Two of these stand on a robot's mast foot, one on each side, and each carries a tower channel and one end of the lift's pulley shaft; 20 a year. From the foot's top face and the tower's centre line: two M4 screws come up through the foot 24 mm out and 22 mm apart front to back; the shaft's 8 x 16 x 5 mm bearing sits 20 mm up with its outer face 29 mm out, and the pulley's hub reaches 18.5 mm; the 35 x 10 x 2 mm channel opens inward, its web's outer face 29 mm out and its lower end 38 mm up, with two M4 screws through the web 52 mm up and 16 mm apart. An 8 mm rubber buffer must stand 66 mm up, 23 mm out, to catch the mast's carriage with about 45 N. The belt pulls the shaft up with 110 N plus its preload, and a tilted mast puts some 5 Nm on the pair.

One block must line up bearing, channel and foot, so I mill it from 6061-T6, with outline, tongue and bearing seat in one set-up.

The block is 10 mm thick, from 19 to 29 mm out, which clears the pulley's hub by 0.5 mm. It is 30.8 mm wide, to enter the channel's 31 mm inside. Above 38 mm its outer face steps back by the web's 2 mm. The channel stands on that step, so its weight does not hang on the screws. The remaining 8 mm tongue rises to 66 mm, and its top is just wide enough for the buffer.

The bearing seat is 15.99 mm, a light press, 5 mm deep from outside. A 13 mm hole behind it leaves a shoulder for the outer ring only.

The threads for the foot's screws are M4, 11 mm deep. Half of the 5 Nm on screws 22 mm apart is about 115 N on one screw, which is little for an M4.

The model, in CadQuery:

```python
"""Cheek. x runs outward from the tower's centre line; z counts from the ground, so the foot's top face lies at z = 177."""

import cadquery as cq

SIDES = (1, -1)
PITCH = {2: 0.4, 2.5: 0.45, 3: 0.5, 4: 0.7, 5: 0.8}
LEAD_IN = 0.4
METAL_GRIP = 0.01
BEARING_W = 5
BEARINGS = {"624": (4, 6.9, 13), "625": (5, 8.5, 16), "686": (6, 8.2, 13), "688": (8, 10.6, 16)}  # bore, inner ring, outside
TUB_TOP = 87
TOP_T = 3
LOW_POST = 14
HIGH_POST = 60
LOW_DECK_Z, LOW_DECK_T, HIGH_DECK_T = TUB_TOP + TOP_T + LOW_POST, 3, 4
LOW_DECK_TOP = LOW_DECK_Z + LOW_DECK_T
HIGH_DECK_Z = LOW_DECK_TOP + HIGH_POST
DECK_TOP = HIGH_DECK_Z + HIGH_DECK_T
TOWER_HALF = 29
CHANNEL_W = 35
CHANNEL_H = 10
CHANNEL_T = 2
TOWER_Z = 215
FOOT_T = 6
CHEEK_SCREW_Y, TONGUE_SCREW_Y, TONGUE_SCREW_Z, TONGUE_TOP, SHOULDER_D = 11, 8, 229, 243, 13
CHEEK_Z, CHEEK_X = DECK_TOP + FOOT_T, TOWER_HALF - CHANNEL_H / 2
DRIVE_Z = 197


def tapped(body, plane, points, d, depth):
    """Blind threads; the core hole runs on for three pitches."""
    return (
        body.copyWorkplane(plane)
        .pushPoints(points)
        .circle(d / 2)
        .cutBlind(depth)
        .pushPoints(points)
        .circle((d - PITCH[d]) / 2)
        .cutBlind(depth + 3 * PITCH[d])
    )


TONGUE_HALF = CHANNEL_W / 2 - CHANNEL_T - 0.1
WEB_IN = TOWER_HALF - CHANNEL_T
FLANGE_TIP = TOWER_HALF - CHANNEL_H
CHEEK_THREAD, CHEEK_SEAT_D = 11, BEARINGS["688"][2] - METAL_GRIP

# Narrower than the channel's inside by 0.1 on each side; the channel stands on the cheek's step.
cheek = (
    cq.Workplane("YZ", origin=(FLANGE_TIP, 0, CHEEK_Z))
    .box(2 * TONGUE_HALF, TONGUE_TOP - CHEEK_Z, CHANNEL_H, centered=(True, False, False))
    .edges("|X and >Z")
    .fillet(2)
)
step = cq.Workplane("YZ", origin=(WEB_IN, 0, TOWER_Z)).box(
    CHANNEL_W, TONGUE_TOP - TOWER_Z, CHANNEL_T, centered=(True, False, False)
)
cheek = cheek.cut(step)

cheek = (
    cheek.copyWorkplane(cq.Workplane("YZ", origin=(TOWER_HALF, 0, DRIVE_Z)))
    .cboreHole(SHOULDER_D, CHEEK_SEAT_D, BEARING_W)
    .faces(">X")
    .edges("%CIRCLE")
    .chamfer(LEAD_IN)
)
cheek = (
    cheek.copyWorkplane(cq.Workplane("YZ", origin=(WEB_IN, 0, TONGUE_SCREW_Z)))
    .pushPoints([(s * TONGUE_SCREW_Y, 0) for s in SIDES])
    .hole(4)
)
cheek = tapped(
    cheek,
    cq.Workplane("XY", origin=(CHEEK_X, 0, CHEEK_Z)),
    [(0, s * CHEEK_SCREW_Y) for s in SIDES],
    4,
    CHEEK_THREAD,
)

result = cheek
```
